- Body of a wafer hand: joins fork to robot wrist, encloses drive and electronics.
- Datum: wrist axis, fork's top face; y forwards, z up.
- Fork below: 150 wide, rear arc R110 to y −27; 2 mm dowels at (±31, 42); ten M2.5 screws at (±71.8, 21.4), (±37.5, 66.6), (±64.3, 66.6), (±43.3, −14.6), (−33.2, 0), (−44, 0).
- Hub below: 50 mm spigot, 1.5 deep; M2.5 screws at radius 21.6 (28, 90, 152, 208, 332°); dowels at (16, 0), (−21.6, 0). Wrist: 16 mm bore, four 3.8 mm holes on 38.1 mm, at 45°.
- Cylinder: Ø20.8, y 32–62, axis z 11. Its mount: x −20 to 31.5, y 28–37, base z 5; M2.5 screws at (±15.5, 32.5).
- Rail: 7 wide, x 21, y 42.5–77.5, base z 5; M2 screws at y 52.5 and 67.5.
- Board: x 33–65, y 28–79; four M2 screws at x 37 and 61, y 42 and 75. Amplifier: x −58 to −28, y 2–66, 9 high; M3 screws at (−50, 20.5), (−50, 47.5).
- Cable clip: M4 screw at (40.5, 8.5). Earth tag: M3 screw at (54, 10.8).
- A 6 × 6 arm leaves forwards at x 0, z 8–14.
- Two fibres rise.
- Room: y below 85, z below 29.
- Knock: 8.3 N m at the wrist.
- Clean room; 200 yearly.

Everything is located from one plate, so the housing is pocketed from solid 6061: a 6 mm deck with 3 mm walls up to z = 23. A folded box would need separate seats for rail and mount.

The cylinder's underside is at z = 0.6, below the deck's top, so it hangs in a through window; the fork closes it from beneath. More windows let the fibres up or take out weight. Mount and rail drop into seats 1 mm deep, which locate them.

The hub's recess leaves 4.5 mm of deck, enough for M2.5 threads and for dowels pressed 3.8 mm deep. The knock passes from the fork's screws through this deck into the hub.

Around the arm, the front wall has a slot 8 mm wide, open at the top so that the drive can be lifted out. Inner corners are 3.2 mm or more, for a 6 mm cutter. Six lugs take the lid's screws, and a rebate lets a 1 mm lid lie flush. The finish is nickel.

The model, in CadQuery:

```python
"""Housing."""

import math
import cadquery as cq

TAP_DRILL = {1.6: 1.25, 2: 1.6, 2.5: 2.05, 3: 2.5, 4: 3.3}
EDGE = 0.3  # edge break
GAP = 0.1
BLADE_W = 150
REAR_Y, REAR_R, REAR_CORNER_R = -27, 110, 22
SCREW_INSET = 3.2
ROW_Y, ROW_X = 66.6, (37.5, 64.3)
SIDE_SCREW_Y, REAR_SCREW_X = 21.4, 43.3
PAIR_SCREWS = [(-33.2, 0), (-44, 0)]
EARTH_AT = (54, 10.8)
BORE_D = 16
WRIST_PCD = 38.1
WRIST_HOLE_D = 3.8
HUB_SCREW_R, HUB_SCREW_ANGLES = 21.6, (28, 90, 152, 208, 332)
SPIGOT_D, RECESS_DEPTH = 50, 1.5
PIN_D = 2
PIN_PRESSED = 3.8
PIN_DRILL = 1.8
BLADE_PINS = [(31, 42), (-31, 42)]  # the fork's dowels
HUB_PINS = [(16, 0), (-21.6, 0)]
HOUSING_H, WALL, FRONT_Y, OUTER_R = 23, 3, 84, 5
DECK_Z, SEAT_Z, POCKET_Z = 6, 5, 3.5  # the floor, its seats and its pockets
SETBACK = 6  # of the rear wall from the deck's edge
INNER_R, MILL_R, LUG_R, REAR_LUG_X = 3.5, 3.2, 3.6, 27
LID_T = 1
RIM = 1.2
LID_SCREW_INSET = 5.4
ARM_ROOM = 1
CYLINDER_WINDOW, FIBRE_WINDOWS = (-11.5, 30, 11.5, 79), [(-30, 46, 0, 79), (-70.5, 52.5, -20, 61.5)]  # x0, y0, x1, y1
LIGHTENING = [(-70.5, 30, -54, 61.5), (-46, 6, -29, 37.5), (-64.5, 9, -54, 26), (41.5, 33, 57, 79), (33, 46, 70.5, 61.5), (29, 17, 47, 26)]
NUT_POCKET, EARTH_POCKET = (-9, 24.5, 9, 35), (49.5, 6, 58.5, 26)
BLADE_TAP, LID_TAP = (7, 8.5), (5, 6.5)  # thread and drill depths
AXIS_Z = 11
MOUNT_X = (-20, 31.5)
MOUNT_Y = (28, 37)
MOUNT_SCREW_X = 15.5
RAIL_X = 21
RAIL_Y = 60
RAIL_L = 35
RAIL_PLAY = 0.025
RAIL_W = 7
RAIL_PITCH = 15
ARM_W = 6
ARM_H = 6
BOARD_HOLES = [(x, y) for x in (37, 61) for y in (42, 75)]
AMP_AT = (-58, 34)
AMP_HOLE_H = 8
AMP_PITCH = 27
HARNESS_Y = -1
CLIP_X = 40.5
CLIP_REACH = 9.5
SIDE_X = BLADE_W / 2
REAR_CENTRE = (0, REAR_Y + REAR_R)
ARM_Z = (AXIS_Z - ARM_H / 2, AXIS_Z + ARM_H / 2)
LID_Z = HOUSING_H - LID_T
ARM_SLOT_W = ARM_W + 2 * ARM_ROOM
ARM_SLOT_Z = ARM_Z[0] - ARM_ROOM
CLIP_SCREW = (CLIP_X, HARNESS_Y + CLIP_REACH)


def both(points):
    """Points and their mirror images across the centre line."""
    return [(side * x, y) for x, y in points for side in (1, -1)]


def polar(r, degrees):
    return (r * math.cos(math.radians(degrees)), r * math.sin(math.radians(degrees)))


def on_rear_arc(x, inset=0, setback=0):
    return (x, REAR_CENTRE[1] + setback - math.sqrt((REAR_R - inset) ** 2 - x**2))


SIDE_SCREWS = both([(SIDE_X - SCREW_INSET, SIDE_SCREW_Y)])
DECK_SCREWS = both([*[(x, ROW_Y) for x in ROW_X], on_rear_arc(REAR_SCREW_X, SCREW_INSET)]) + PAIR_SCREWS
LID_SCREWS = both([*[(SIDE_X - LID_SCREW_INSET, y) for y in (FRONT_Y - LID_SCREW_INSET, SIDE_SCREW_Y)], on_rear_arc(REAR_LUG_X, LID_SCREW_INSET, SETBACK)])
AMP_SCREWS = [(AMP_AT[0] + AMP_HOLE_H, AMP_AT[1] + side * AMP_PITCH / 2) for side in (1, -1)]
HUB_SCREWS = [polar(HUB_SCREW_R, a) for a in HUB_SCREW_ANGLES]
WRIST_HOLES = [polar(WRIST_PCD / 2, a) for a in range(45, 360, 90)]
MOUNT_SCREWS = both([(MOUNT_SCREW_X, sum(MOUNT_Y) / 2)])
RAIL_SCREWS = [(RAIL_X, RAIL_Y + side * RAIL_PITCH / 2) for side in (-1, 1)]


def housing_outline(setback=SETBACK, inset=0):
    """The wall's outside; without the setback, the deck's."""
    x, y = on_rear_arc(SIDE_X - inset, inset, setback)
    front = FRONT_Y - inset
    wire = (
        cq.Workplane()
        .moveTo(x, y)
        .lineTo(x, front)
        .lineTo(-x, front)
        .lineTo(-x, y)
        .threePointArc((0, REAR_Y + setback + inset), (x, y))
        .close()
        .val()
    )
    return (
        cq.Sketch()
        .face(wire)
        .vertices(">Y")
        .fillet(OUTER_R - inset)
        .reset()
        .vertices("<Y")
        .fillet(REAR_CORNER_R - inset)
        .reset()
    )


def cavity_outline():
    """The wall's inside, with a lug for each lid screw."""
    return (
        housing_outline(inset=WALL)
        .push(LID_SCREWS)
        .circle(LUG_R, mode="s")
        .reset()
        .clean()
        .vertices()
        .filter(lambda v: any(math.isclose(math.dist(v.toTuple()[:2], p), LUG_R, abs_tol=1e-3) for p in LID_SCREWS))
        .fillet(INNER_R)
        .reset()
    )


def prism(outline, z, height):
    return cq.Workplane(origin=(0, 0, z)).placeSketch(outline).extrude(height)


def milled(x0, y0, x1, y1, z):
    """A pocket with rounded corners, open upwards from z."""
    return (
        cq.Workplane(origin=((x0 + x1) / 2, (y0 + y1) / 2, z))
        .rect(x1 - x0, y1 - y0)
        .extrude(HOUSING_H)
        .edges("|Z")
        .fillet(MILL_R)
    )


def drilled(points, d, depth, z=0):
    """Holes that run up from z, or down if the depth is negative."""
    return cq.Workplane(origin=(0, 0, z)).pushPoints(points).circle(d / 2).extrude(depth)


# Seats that locate the cylinder's mount and the rail
half_w, half_l = RAIL_W / 2 + RAIL_PLAY, RAIL_L / 2 + MILL_R
SEATS = [
    (MOUNT_X[0] - GAP, MOUNT_Y[0] - GAP, MOUNT_X[1] + GAP, MOUNT_Y[1] + GAP),
    (RAIL_X - half_w, RAIL_Y - half_l, RAIL_X + half_w, RAIL_Y + half_l),
]

DECK_THREADS = {2: BOARD_HOLES + RAIL_SCREWS, 2.5: DECK_SCREWS + HUB_SCREWS + MOUNT_SCREWS, 3: [EARTH_AT, *AMP_SCREWS], 4: [CLIP_SCREW]}

# Deck and wall
housing = (
    prism(housing_outline(0), 0, DECK_Z)
    .union(prism(housing_outline(), DECK_Z, HOUSING_H - DECK_Z))
    .faces("<Z or >Z")
    .edges()
    .chamfer(EDGE)
)

# Lid recess, cavity, seats, pockets and windows
housing = housing.cut(prism(housing_outline(inset=RIM), LID_Z, HOUSING_H))
housing = housing.cut(prism(cavity_outline(), DECK_Z, HOUSING_H))
for outlines, z in (
    (SEATS, SEAT_Z),
    ((NUT_POCKET, EARTH_POCKET), POCKET_Z),
    ((CYLINDER_WINDOW, *FIBRE_WINDOWS, *LIGHTENING), 0),
):
    for outline in outlines:
        housing = housing.cut(milled(*outline, z))

# Arm slot
housing = housing.cut(
    cq.Workplane(origin=(0, FRONT_Y, ARM_SLOT_Z)).box(ARM_SLOT_W, 3 * WALL, HOUSING_H, centered=(True, True, False))
)

# Spigot recess and bore
housing = (
    housing.cut(drilled([(0, 0)], SPIGOT_D, RECESS_DEPTH))
    .copyWorkplane(cq.Workplane(origin=(0, 0, DECK_Z)))
    .pushPoints([(0, 0)])
    .cskHole(BORE_D, BORE_D + 2 * EDGE, 90)
)

# Holes through the deck
for d, points in ((WRIST_HOLE_D, WRIST_HOLES), (PIN_DRILL, BLADE_PINS + HUB_PINS), *DECK_THREADS.items()):
    housing = housing.cut(drilled(points, d, DECK_Z))
for points, z in ((BLADE_PINS, 0), (HUB_PINS, RECESS_DEPTH)):
    housing = housing.cut(drilled(points, PIN_D, PIN_PRESSED, z))  # H7

# Blind tapped holes, from below and from the lid's seat
for d, depth in zip((2.5, TAP_DRILL[2.5]), BLADE_TAP):
    housing = housing.cut(drilled(SIDE_SCREWS, d, depth))
for d, depth in zip((2.5, TAP_DRILL[2.5]), LID_TAP):
    housing = housing.cut(drilled(LID_SCREWS, d, -depth, LID_Z))

result = housing
```
